Design the beam that carries the three lower wheels of a mower's left track. Take x outward from the track's middle, y rearward from the middle wheel and z from the ground. The chassis wall's outer face is at x = -90, from z = 128 up. End wheels of 160 mm sit at y = ±297, z = 106, and must slide from 262 to 335 for tension. The middle wheel, 130 mm, is at z = 91. All are 26 mm wide with hubs 68 mm across and 50 long, on M20 bolts. A separate cheek, 43 mm inboard, holds the bolts' inner ends; the beam must leave 42.2 mm clear on the outer side. Tensioning lugs, 30 mm wide, rise from y = -160 and 205 and travel with the end wheels. Screw brackets stand on the beam at y = -93 and 133. The track's guides reach z = 47. One track may carry 1,770 N. Build 400 a year.

One folded angle does both jobs: its top reaches the wall, and its outer flange holds the bolts. It is laser-cut from 4.76 mm S235 and bent once, with an inside radius equal to the thickness. The top lies at z = 140, and the flange ends at z = 70, 23 mm above the track's guides.

The wheels are taller than the beam, so they stand through its top. Each end opening is 34 mm wide, with 54 mm at the hub, and runs far enough inward for the lug's whole travel. The 54 mm part ends at y = ±240. With the wheel drawn in to 262 the hub reaches 244.7 at the top's underside, and 243.1 when the beam rests on the bolt, which leaves 3 mm. If the 54 mm part ended at ±245, the hub would strike the beam about 2 mm before the end of its slide. The middle opening is 120 mm long. Two lands remain, 54 and 99 mm long, and the screw brackets stand on them.

These lands are the weak section. The outer flange takes half the load, 885 N, about 62 mm from the openings' inner edge. This load centres on the middle wheel, 87 mm from the middle of the short land and 110 mm from that of the long one, so the short one takes 493 N: 31 N m on 54 mm of plate, or about 150 MPa. S235 yields at 235 MPa. The end bolts run in slots 22 mm wide.

The model, in build123d:

```python
"""Left beam. An angle whose top reaches the side wall; x counts from the middle of the track."""

import math
from build123d import *

SIDES = (1, -1)  # left, right
PLATE = 4.76
CLEAR = {3: 3.4, 4: 4.5, 5: 5.5, 6: 6.6, 8: 9, 12: 13.5, 20: 22}  # holes for screws
WALL_X = 325
TRACK_X = 415
TRACK_TREAD = 17
TRACK_PATH = -9
IDLER_D = 160
ROAD_WHEEL_D = 130
AXLE_Z, ROAD_Z = (d / 2 - TRACK_PATH + TRACK_TREAD for d in (IDLER_D, ROAD_WHEEL_D))
WHEEL_HUB_D = 68
WHEEL_HUB_W = 50
BEAM_X, BEAM_TOP, BEAM_BOTTOM, BEAM_END, BEAM_NOSE = 462, 140, 70, 320, 355
SLOT_FROM, SLOT_TO, WHEEL_GAP, LUG_ROOM = 262, 335, 34, 46
FRONT_LUG_Y = -160
REAR_LUG_Y = 205


def polar(r, angle, centre=(0, 0)):
    return centre[0] + r * math.cos(math.radians(angle)), centre[1] + r * math.sin(math.radians(angle))


def bearing_of(a, b):
    return math.degrees(math.atan2(b[1] - a[1], b[0] - a[0]))


def outline(*corners):
    """A polygon face; a corner (x, y, r) is rounded."""
    face = Face(Wire.make_polygon([c[:2] for c in corners]))
    for x, y, *r in corners:
        if r:
            face = face.fillet_2d(r[0], [face.vertices().sort_by_distance((x, y, 0))[0]])
    return face if face.normal_at().Z > 0 else -face


def turns(line):
    """At each corner of an open line, the way it comes and how far it turns left."""
    ways = [bearing_of(a, b) for a, b in zip(line, line[1:])]
    return [(come, (go - come + 180) % 360 - 180) for come, go in zip(ways[:1] + ways, ways + ways[-1:])]


def mitred(line, t):
    """The line's corners, moved t to its right."""
    return [polar(t / math.cos(math.radians(turn / 2)), come + turn / 2 - 90, point) for point, (come, turn) in zip(line, turns(line))]


def folded(line, t, r=None):
    """Section of a sheet of thickness t, bent with inside radius r, that lies to the right of its mould line."""
    r = r or t
    radii = [[(), ()] if not turn else [(r,), (r + t,)] if turn > 0 else [(r + t,), (r,)] for come, turn in turns(line)]
    near = [(*point, *radius[0]) for point, radius in zip(line, radii)]
    far = [(*point, *radius[1]) for point, radius in zip(mitred(line, t), radii)]
    return outline(*near, *far[::-1])


def beam_side(top):
    """Outline of the beam's flange and cheek, in y and z, with the axle slots."""
    nose = (BEAM_TOP - 2 * PLATE - BEAM_BOTTOM) / 2 - 0.5
    with BuildSketch(mode=Mode.PRIVATE) as side:
        with Locations((0, BEAM_BOTTOM + nose)):
            SlotOverall(2 * BEAM_NOSE, 2 * nose)
        with Locations((0, top)):
            Rectangle(2 * BEAM_END, nose, align=(Align.CENTER, Align.MAX))
        with Locations(*[(s * (SLOT_FROM + SLOT_TO) / 2, AXLE_Z) for s in SIDES]):
            SlotCenterToCenter(SLOT_TO - SLOT_FROM, CLEAR[20], mode=Mode.SUBTRACT)
        with Locations((0, ROAD_Z)):
            Circle(CLEAR[20] / 2, mode=Mode.SUBTRACT)
    return side.sketch


with BuildPart() as beam:
    extrude(Plane.XZ * folded([(WALL_X - TRACK_X, BEAM_TOP), (BEAM_X - TRACK_X, BEAM_TOP), (BEAM_X - TRACK_X, BEAM_BOTTOM - 1)], PLATE), BEAM_NOSE, both=True)
    extrude(Plane.YZ * beam_side(BEAM_TOP), TRACK_X - WALL_X, both=True, mode=Mode.INTERSECT)
    with BuildSketch(Plane.XY.offset(BEAM_TOP)):
        with Locations((0, -BEAM_END), (0, BEAM_END)):
            RectangleRounded(WHEEL_HUB_W + 4, 2 * (BEAM_END - SLOT_FROM + WHEEL_HUB_D / 4 + 5), 5)  # clears the hub of a wheel drawn fully in
        RectangleRounded(WHEEL_GAP, ROAD_WHEEL_D - 10, 5)
        for way, lug in ((-1, FRONT_LUG_Y), (1, REAR_LUG_Y)):  # an end wheel and its tensioning lug slide in one opening
            with Locations((0, way * BEAM_END)):
                RectangleRounded(WHEEL_GAP, 2 * (BEAM_END - way * lug + LUG_ROOM), 5)
    extrude(amount=-PLATE, mode=Mode.SUBTRACT)

result = beam.part
```
